- Sits on a servo motor's shaft and drives the first gear stage of a robot's foot axis.
- Measured from the shaft's end toward the motor:
  - shaft Ø22, 50 mm long, with a key 6 mm wide standing 2.5 mm proud from 1 to 35 mm;
  - motor's pilot begins at 44 mm.
- Wheel: 86 teeth, module 2, 20°, on an axis 116 mm away, toothed from 2 to 20 mm.
- The motor is withdrawn with this part on it, through a Ø110 bore.
- Torque 6.4 N m rated, 19.2 peak, reversing, up to 2700 rpm, in grease.
- Production: 300 a year.

Centre distance and module leave 30 teeth here, Ø64 over the tips, which passes the Ø110 bore easily. Peak tooth force is 19.2 / 0.030 = 640 N. Each tooth here meets the wheel nearly three times as often as a wheel tooth does, so I choose 16MnCr5, hobbed, case hardened and ground.

The teeth are 22 mm wide and overlap the wheel's by 2 mm at each end.

A Ø40 hub carries on to 40 mm, 4 mm short of the motor's pilot. The 6 mm keyway runs right through and takes the torque. An M6 set screw in the hub, above the keyway, presses on the key and stops the pinion creeping along the shaft. It has about 6 mm of thread. The bore is 22.02, a close slide on the shaft.

CAD program (CadQuery, mm):

```python
"""J1 pinion."""

import math
import cadquery as cq


def polar(radius, angle):
    return radius * math.cos(math.radians(angle)), radius * math.sin(math.radians(angle))


BACKLASH = 0.12
KEY_RISE = 2.5


def involute(module, teeth, angle, backlash=BACKLASH):
    """Half the angle of a tooth, in radians, at the radius where the pressure angle is angle."""
    pressure = math.radians(20)
    return (math.pi / 2 - backlash / module) / teeth + math.tan(pressure) - pressure - math.tan(angle) + angle


def gear_outline(module, teeth):
    """Involute teeth, 20 degrees, with a gap on +x."""
    pitch = module * teeth / 2
    base, root, tip = pitch * math.cos(math.radians(20)), pitch - 1.25 * module, pitch + module
    radii = [max(base, root + 0.3 * module), pitch, tip]
    halves = [math.degrees(involute(module, teeth, math.acos(base / r))) for r in radii]
    foot = halves[0] + math.degrees(0.25 * module / root)
    outline = cq.Workplane("XY").moveTo(*polar(root, 180 / teeth - foot))
    for k in range(teeth):
        middle = 360 * (k + 0.5) / teeth
        up, down = ([polar(r, middle + way * half) for r, half in zip(radii, halves)] for way in (-1, 1))
        last, following = (polar(root, a) for a in (middle + foot, middle + 360 / teeth - foot))
        outline = (
            outline.lineTo(*up[0])
            .threePointArc(up[1], up[2])
            .threePointArc(polar(tip, middle), down[2])
            .threePointArc(down[1], down[0])
            .lineTo(*last)
            .lineTo(*following)
        )
    return outline.close()


def pinion_blank(module, teeth, sizes, lead=0.5):
    """The turned blank, chamfered at its corners; the teeth begin at z = 0, the hub follows them."""
    bore, width, hub, length = sizes
    tip, r, inner = module * (teeth + 2) / 2, hub / 2, (bore + 0.02) / 2
    points = [
        (tip - lead, 0),
        (tip, lead),
        (tip, width - lead),
        (tip - lead, width),
        (r, width),
        (r, length - lead),
        (r - lead, length),
        (inner + lead, length),
        (inner, length - lead),
        (inner, lead),
        (inner + lead, 0),
    ]
    return cq.Workplane("XZ").polyline(points).close().revolve(360, (0, 0, 0), (0, 1, 0))


module = 2
teeth = 30
sizes = (22, 22, 40, 40)
key = 6
set_screw = 6

bore, width, hub, length = sizes
gear = gear_outline(module, teeth).extrude(length).intersect(pinion_blank(module, teeth, sizes))

# keyway: width after DIN 6885, 0.2 clear over the key
keyway = cq.Workplane("XY").box(bore / 2 + KEY_RISE + 0.2, key, length, centered=(False, True, False))

set_screw_hole = (
    cq.Workplane("YZ", origin=(hub / 2, 0, (width + length) / 2))
    .circle(set_screw / 2)
    .extrude(-((hub - bore) / 2 - KEY_RISE))
)

result = gear.cut(keyway).cut(set_screw_hole)
```
